Seven keys of a robotic mower's control panel must work with wet fingers and let no rain through to the circuit board below. Taking the board's top and the panel's centre as datum, the shell's roof lies from 8.5 to 11 mm up, with 10.4 mm holes at (50, -20), (50, 2), (39, -9), (61, -9), (34, 22), (48, 22) and (62, 22), and under each hole stands a push switch about 5 mm high. A display fills the space up to x 25, bosses of 6.4 mm stand at (70, ±36) and of 7.4 mm at (42, 37) and (54, 37), and 15,000 panels are built a year.

Separate keys would need seven seals. One silicone mat makes all seven and seals by its rim: a 2 mm wall round the key field, 9 mm high in a space of 8.5. Shell and board are to squeeze it by 0.5 mm, or 6%, so that water that passes a key hole stays on top of the mat. That is more than the 0.3 mm by which mat and shell together may vary. A wall 1.2 mm thick and 9.5 mm high, squeezed by a tenth, would be too slender: even with both ends held flat it would bow aside at 3.3 x (1.2 / 9.5)² = 5%, and might then tip on its edges and leak. The 2 mm wall would bow only at 3.3 x (2 / 9)² = 16%. Beside the display it leaves 1 mm of membrane at the key at x 34.

The board must also hold against the rim. Some 200 mm of wall, 2 mm thick, in silicone of 2.5 MPa, pushes with 200 x 2 x 2.5 x 0.056 = 56 N. The board is 1.6 mm thick and screwed to the shell only at its corners, 140 mm apart. That push would bow it by about 1.5 mm, so little or no squeeze would be left beside the display. The designers of shell and board are therefore asked for two more screws there, at (30, ±36), with bosses like those at (70, ±36). Between these four the same push bows the board by only about 0.4 mm, so the rim stays pressed. The roof gives way a little too, so the seal is then to be tested with water.

The keys are 10 mm across and stand 1.5 mm above the shell, easy to find by touch. They are hollow, with a 3.4 mm stem in each that ends 5.25 mm up, just over its switch. For both, the rim ends flush with the membrane's top, 8.5 mm up. A rim that rose 0.5 mm above the membrane would, squeezed, still hold it 0.45 mm under the roof. The keys would then stand out only 1.05 mm, and the stems would end 4.8 mm up and bear on the 5 mm switches all the time. A 1 mm membrane under the roof carries them and lets them sink.

The outline steps out to x 26 beside the key at x 34, whose edge would otherwise run over the rim. On the opposite side only 0.8 mm of membrane is left beside the key at x 62. With so little membrane both keys will feel stiffer, which is to be tested.

Silicone stays soft in cold and sun, and is pressed in one piece.

CAD program (CadQuery, mm):

```python
"""Keypad. Its rim is drawn unsqueezed, 0.5 mm higher than the space between board and shell; a stem under each key reaches its switch."""

import math
import cadquery as cq

CONSOLE_H = 11
KEYS = [(50, -20), (50, 2), (39, -9), (61, -9), (34, 22), (48, 22), (62, 22)]  # direction pad; mow, back, confirm


def tan(angle):
    return math.tan(math.radians(angle))


def contour(plan, inset=0, z=0):
    """A counterclockwise, right-angled polygon with round corners, moved inward by inset."""
    up = cq.Vector(0, 0, 1)
    spots = [cq.Vector(x, y, 0) for x, y, _ in plan]
    corners = []
    for k, p in enumerate(spots):
        a = (p - spots[k - 1]).normalized()
        b = (spots[(k + 1) % len(spots)] - p).normalized()
        p = p + up.cross(a + b) * inset
        r = max(plan[k][2] - inset * a.cross(b).z, 0.3)
        corners.append((p - a * r, p + b * r))
    last = corners[-1][1]
    outline = cq.Workplane("XY", origin=(0, 0, z)).moveTo(last.x, last.y)
    for start, end in corners:
        outline = outline.lineTo(start.x, start.y).tangentArcPoint(end, relative=False)
    return outline.close().val()


def prism(plan, z0, z1, draft=1, inset=0):
    """The plan at z0, drawn to z1; it narrows on the way by the draft."""
    ends = [contour(plan, inset, z0), contour(plan, inset + abs(z1 - z0) * tan(draft), z1)]
    return cq.Workplane(obj=cq.Solid.makeLoft(ends, True))


def pegs(spots, d, z0, z1, draft=0.6):
    """Bosses or cored holes: diameter d at z0, narrowing toward z1."""
    h = abs(z1 - z0)
    cone = cq.Solid.makeCone(d / 2, d / 2 - h * tan(draft), h, cq.Vector(0, 0, z0), cq.Vector(0, 0, z1 - z0))
    return cq.Workplane("XY").pushPoints(spots).eachpoint(lambda loc: cone.moved(loc))


CONSOLE_WALL = 2.5
KEYPAD_NIP = 0.5

roof = CONSOLE_H - CONSOLE_WALL
plan = [(30, -28.8, 3), (69.8, -28.8, 3), (69.8, 30.8, 3), (26, 30.8, 3), (26, 13.2, 1), (30, 13.2, 1)]
result = (
    prism(plan, roof, -KEYPAD_NIP, -1)  # the rim ends flush with the membrane, so the keys sit at their full height
    .cut(prism(plan, roof - 1, -KEYPAD_NIP, -1, 2))
    .union(pegs(KEYS, 10, roof, CONSOLE_H + 1.5, 3))
    .cut(pegs(KEYS, 7.4, roof - 1, CONSOLE_H, 3))
    .union(pegs(KEYS, 3.4, CONSOLE_H + 0.5, 5.25, 2))
)
```
